We need the front half of a toy robot's left upper arm, split in the plane of the shoulder axis; 100,000 a year. From a datum on that axis, which points outward and 25° down, the torso has a bearing 17.2 mm across and 1.6 mm thick centred 7.6 mm inboard, then a well 39.8 mm across from the bearing's face, 6.8 mm inboard, outward, and an 8.2 mm square drive shaft, corner to the split, ends 3.2 mm inboard. The forearm's 26.2 mm opening is centred 18.7 mm out and 30.2 mm down, faces 5° off vertical, and has a 5.4 mm post across it 9 mm further in and a rib with a like opening 14.8 mm in; the back half's 2.6 mm tapping screw comes 12.7 mm out and 10.6 mm down, through a socket 4.8 mm across and 1.3 mm deep, and reaches 5 mm past the split. The arm turns through 110°, with up to 0.26 N m on the shaft and a child's 90 N pull on the forearm.

Between a shaft at 25° and a forearm at 85° the arm must turn by 60°. I do this with a 26 mm tube on a 32 mm bend. Its centreline lies in the split, so each half leaves a simple mould.

At the shoulder, a 17 mm neck runs in the torso's bearing. A 24 mm flange, 1.3 mm thick at its rim, sits behind it and keeps the arm in. Its face leans by 6.5° to leave the mould, so it bears only round the edge of the bearing's hole; at a straight pull of 90 N its 2 mm root carries 0.8 MPa in shear. A pull along the forearm passes 23 mm from the bearing and tips the arm until the disc rests on the torso. That puts up to 100 N on one side of the flange, about 4 MPa on a quarter of its root, which ABS bears easily. A 39 mm disc fills the well and hides the joint. Half of the square socket is moulded in; the shaft slides into the closed halves and turns the arm without a fastener.

At the elbow the tube runs on into the forearm, and the post passes through a hole in it. That stops it both from turning and from pulling out.

The material is ABS with 1.7 mm walls. One screw boss at mid-bend is enough, as torso and forearm hold the two ends shut.

The model, in build123d:

```python
"""Left upper arm front. X points outward, Y up and Z forward from the split; the datum on the shoulder's axis lies at (87, 265, 0)."""

import math
from functools import cache
from itertools import accumulate
from build123d import *

FRONT = 1
BACK = -1
THIN_WALL = 1.5
RIB_DRAFT = 0.6
COVE = 0.7
PLAY = 0.2  # of a moulded journal
FAR = 60  # beyond every shell
HUB_AT, HUB_TILT, HUB_D = (87, 265), 25, 39
ARM_D, ARM_BEND_R, ARM_SPLAY = 26, 32, 5
ARM_TRAVEL = 110  # degrees, from hanging down to fully raised
ELBOW_GAP = 4
BOSS_D, PILOT_D, TUBE_D, COUNTERBORE_D, CLEARANCE_D = 5.4, 2.1, 7.6, 5.2, 2.9
SPIGOT_D, SPIGOT, SEAT = 4.6, 1.2, 3
TORSO_SCREWS = [(way * x, y) for x, y in ((12, 213), (20, 285), (78, 302)) for way in (-1, 1)]
PELVIS_SCREWS = [(-19, 199.5), (19, 199.5), (0, 159)]
ELBOW_SCREW = (0, -9)
HAND_SCREWS = [ELBOW_SCREW, (0, -66), (-21, -25), (21, -25)]
PILOT_DEPTH = 21  # as deep as a slender core pin reaches
TUBE_REACH = {**dict.fromkeys(TORSO_SCREWS, 11), **dict.fromkeys(PELVIS_SCREWS[:2], 9), PELVIS_SCREWS[2]: 3, ELBOW_SCREW: 4, HAND_SCREWS[1]: 9}
CLUTCH_D = 16
ARM_KEY = 8.2
JAW_R = (7.6, 9.6)
HUB_NECK_D = 17
HUB_FLANGE_D = 24
HUB_FLANGE = (-11, -9.2)
ARM_LUG = 21
ARM_LUG_W = (-12.2, -9.5)
ARM_SWITCH_AT = (28, -14.5)
ARM_FINGER_R = 15  # the back half's finger, which works a switch in the torso, reaches so far from the axis


def sin(degrees):
    return math.sin(math.radians(degrees))


def cos(degrees):
    return math.cos(math.radians(degrees))


def tan(degrees):
    return math.tan(math.radians(degrees))


def polar(r, angle, centre=(0, 0)):
    return centre[0] + r * cos(angle), centre[1] + r * sin(angle)


def flat_seam(y):
    return 0


def shifted(points, by, closed=True):
    """A polygon with every side moved to its left."""
    out = []
    for k, p in enumerate(points):
        sides = [(points[k - 1], p), (p, points[(k + 1) % len(points)])]
        sides = sides if closed else sides[k == 0:1 if k == len(points) - 1 else 2]
        normals = [Vector(a[1] - b[1], b[0] - a[0]).normalized() for a, b in sides]
        mitre = (normals[0] + normals[-1]) / (1 + normals[0].dot(normals[-1]))
        out.append((p[0] + by * mitre.X, p[1] + by * mitre.Y))
    return out


def outline(points, grow=0, corner=0):
    """A flat face through the points, grown all round, with rounded corners."""
    if sum(a[0] * b[1] - a[1] * b[0] for a, b in zip(points, points[1:] + points[:1])) < 0:
        points = points[::-1]
    face = Face(Wire.make_polygon(shifted(points, -grow)))
    return face.fillet_2d(corner, face.vertices()) if corner else face


def oblong(x0, x1, y0, y1):
    return [(x0, y0), (x1, y0), (x1, y1), (x0, y1)]


def prism(points, z0, z1, grow=0, corner=0, draft=0):
    """An outline drawn from z0 to z1, narrowing by its draft on the way."""
    foot = outline(points, grow, corner).moved(Pos(0, 0, z0))
    if not draft:
        return Solid.extrude(foot, (0, 0, z1 - z0))
    loss = abs(z1 - z0) * tan(draft)
    top = outline(points, grow - loss, corner and max(corner - loss, 0.3)).moved(Pos(0, 0, z1))
    return Solid.make_loft([foot.outer_wire(), top.outer_wire()], ruled=True)


def post(at, d, z0, z1, draft=0):
    """A round post or pin along Z, d across at z0, narrowing by its draft toward z1."""
    plane = Plane((*at, z0), x_dir=(cos(37), sin(37), 0), z_dir=(0, 0, z1 - z0))
    if not draft:
        return Solid.make_cylinder(d / 2, abs(z1 - z0), plane)
    return Solid.make_cone(d / 2, d / 2 - abs(z1 - z0) * tan(draft), abs(z1 - z0), plane)


def spun(runs, at=(0, 0), heading=90, side=1, inset=0):
    """A body of revolution about a line of the seam plane. runs: lines and curves of (radius, distance along), from the axis round to the axis."""
    points = [runs[0][0], *(p for run in runs for p in run[1:])]
    points = shifted(points, inset if points[-1][1] > points[0][1] else -inset, closed=False)
    points[0], points[-1] = (0, points[0][1]), (0, points[-1][1])
    points = [Vector(*polar(s, heading, at), -side * r) for r, s in points]
    ends = list(accumulate((len(run) - 1 for run in runs), initial=0))
    edges = [Edge.make_line(points[a], points[b]) if b == a + 1 else Edge.make_spline(points[a:b + 1]) for a, b in zip(ends, ends[1:])]
    return Solid.revolve(Face(Wire([*edges, Edge.make_line(points[-1], points[0])])), 360, Axis((*at, 0), (*polar(1, heading), 0)))


def lines(*points):
    return [[a, b] for a, b in zip(points, points[1:])]


def bore(d, start, end, at=(0, 0), heading=90, side=1):
    """A round way along a line of the seam plane; its ends are coned for draft."""
    cone = math.copysign(d / 2 * tan(3), end - start)
    return spun(lines((0, start - cone), (d / 2, start), (d / 2, end), (0, end + cone)), at, heading, side)


def joined(*solids):
    return solids[0].fuse(*solids[1:]) if len(solids) > 1 else solids[0]


def boss(at, side, end=FAR):
    """Pilots stand in side 1, the tubes that take the heads in side -1."""
    return post(at, BOSS_D if side > 0 else TUBE_D, TUBE_REACH.get(at, -side * 9), side * end, -0.5)


def bosses(spots, side):
    return [boss(at, side) for at in spots]


def meeting(at, seam=flat_seam):
    """The depth at which a boss meets its tube."""
    return seam(at[1]) + TUBE_REACH.get(at, 0)


def bed(points, side=1, grow=0, corner=0, start=-3):
    """An outline that opens toward the outside; here it cuts the tube's end."""
    return prism(points, side * start, side * FAR, grow, corner, -RIB_DRAFT)


def spigots(spots, seam=flat_seam):
    return [post(at, SPIGOT_D + 0.05, meeting(at, seam) + 1, meeting(at, seam) - SPIGOT, 1) for at in spots]


def screw_holes(spots, side, room, seam=flat_seam):
    """Pilot holes, cored up to the wall, or counterbores with a seat for the head and a socket for the spigot."""
    holes = []
    for at in spots:
        z = meeting(at, seam)
        if side > 0:
            ceiling = max([p.Z for p, _ in room.find_intersection_points(Axis((*at, 0), (0, 0, 1)))] + [z + 7])
            holes.append(post(at, PILOT_D + 0.1, z - 2, min(ceiling - 0.5, z + PILOT_DEPTH), 0.5))
        else:
            holes.append(joined(post(at, SPIGOT_D + PLAY, z + 1, z - SPIGOT - 0.1, 1), post(at, CLEARANCE_D, z, z - SEAT - 1, -1), post(at, COUNTERBORE_D, z - SEAT, -FAR, -0.5)))
    return holes


def beyond_seam(side):
    return prism(oblong(-200, 200, -200, 400), 0, -side * FAR)


ARM_TURN = 90 - HUB_TILT - ARM_SPLAY
ARM_CENTRE = polar(ARM_BEND_R, -90 - HUB_TILT, HUB_AT)
ARM_END = polar(ARM_BEND_R, ARM_SPLAY, ARM_CENTRE)
ELBOW_AT = polar(ELBOW_GAP, ARM_SPLAY - 90, ARM_END)
ARM_NECK = 20.5


@cache
def upper_arm_form(side, inset=0):
    r = ARM_D / 2 - inset
    with BuildPart() as arm:
        with BuildLine():
            Line(polar(-2, -HUB_TILT, HUB_AT), HUB_AT)
            CenterArc(ARM_CENTRE, ARM_BEND_R, 90 - HUB_TILT, -ARM_TURN)
            Line(ARM_END, polar(ARM_NECK + inset, ARM_SPLAY - 90, ARM_END))
        with BuildSketch(Plane((*polar(-2, -HUB_TILT, HUB_AT), 0), x_dir=(0, 0, -side), z_dir=(*polar(1, -HUB_TILT), 0))):
            Circle(r)
        sweep()
        disc = spun([*lines((0, -6.2), (HUB_D / 2, -5.2), (HUB_D / 2, 2), (HUB_D / 2 - 1.5, 3.5), (0, 6))], HUB_AT, -HUB_TILT, side, inset)
        add(disc.fillet(COVE, disc.edges().filter_by(GeomType.CIRCLE).filter_by(lambda edge: edge.radius > r)) if inset > THIN_WALL else disc)
    return arm.part


def hub(v, w, way=1):
    """A place in the seam plane, w out along a shoulder's axis and v above it."""
    x, y = polar(v, 90 - HUB_TILT, polar(w, -HUB_TILT, HUB_AT))
    return way * x, y


def hub_oblong(v0, v1, w0, w1, way=1):
    return [hub(v, w, way) for v, w in oblong(v0, v1, w0, w1)]


def hub_bore(d, w0, w1, way, side, v=0):
    return bore(d, w0, w1, hub(v, 0, way), 90 - way * (90 + HUB_TILT), side)


UPPER_ARM_SCREW = polar(ARM_BEND_R, 90 - HUB_TILT - ARM_TURN / 2, ARM_CENTRE)
ELBOW_PIN = polar(-ELBOW_SCREW[1], ARM_SPLAY - 90, ELBOW_AT)
HUB_PLANE = Plane((*HUB_AT, 0), x_dir=(0, 0, -1), z_dir=(*polar(1, -HUB_TILT), 0))  # Z along the shoulder's axis, Y above it


def arm_socket():
    """Takes the square end of the arm shaft, corner to the seam."""
    return HUB_PLANE * prism([polar((ARM_KEY + 0.1) / math.sqrt(2), a) for a in (0, 90, 180, 270)], HUB_FLANGE[0] - 2, -2)


def arm_lug():
    """On the back half only: a sector that meets stops in the torso at both ends of the travel, and a finger that works a switch there."""
    (low, high), inner, edge = ARM_LUG_W, CLUTCH_D / 2 - 0.5, ARM_TRAVEL - 90
    disc = spun(lines((0, low - 1.2), (ARM_LUG, low), (ARM_LUG, high), (0, high + 0.7)), HUB_AT, -HUB_TILT, FRONT)
    sector = HUB_PLANE * prism([(0, 0), polar(FAR, edge), polar(FAR, 95)], -20, 0).cut(post((0, 0), 2 * inner, -30, 1))
    return joined((disc & sector).solid(), prism(hub_oblong(inner + 3.1, ARM_FINGER_R, ARM_SWITCH_AT[1] - 1.5, low + 1), 0.5, -2.5, draft=1))


@cache
def upper_arm_half(side):
    room = upper_arm_form(side, THIN_WALL + 0.2)
    low, high = HUB_FLANGE
    with BuildPart() as part:
        add(upper_arm_form(side))
        add(spun(lines((0, low - 0.7), (HUB_FLANGE_D / 2, low + 0.5), (HUB_FLANGE_D / 2, high), (HUB_NECK_D / 2, high + 0.4), (HUB_NECK_D / 2, -5), (0, -5)), HUB_AT, -HUB_TILT, side))
        if side == BACK:
            add(arm_lug())
            add(hub_bore(2 * JAW_R[1] + 0.8, ARM_LUG_W[0] - 3, low + 0.2, 1, side), mode=Mode.SUBTRACT)
        add(room.cut(*bosses([UPPER_ARM_SCREW], side)), mode=Mode.SUBTRACT)
        add(bed([polar(x, ARM_SPLAY, polar(y, ARM_SPLAY - 90, ARM_END)) for x, y in oblong(-20, 20, ARM_NECK - 0.3, 30)], side), mode=Mode.SUBTRACT)
        add([beyond_seam(side), arm_socket(), post(ELBOW_PIN, (BOSS_D if side > 0 else TUBE_D) + 0.3, 0, side * FAR, -0.5)], mode=Mode.SUBTRACT)
        if side == FRONT:
            add(spigots([UPPER_ARM_SCREW]))
        add(screw_holes([UPPER_ARM_SCREW], side, room), mode=Mode.SUBTRACT)
    return part.part


result = upper_arm_half(FRONT)
```
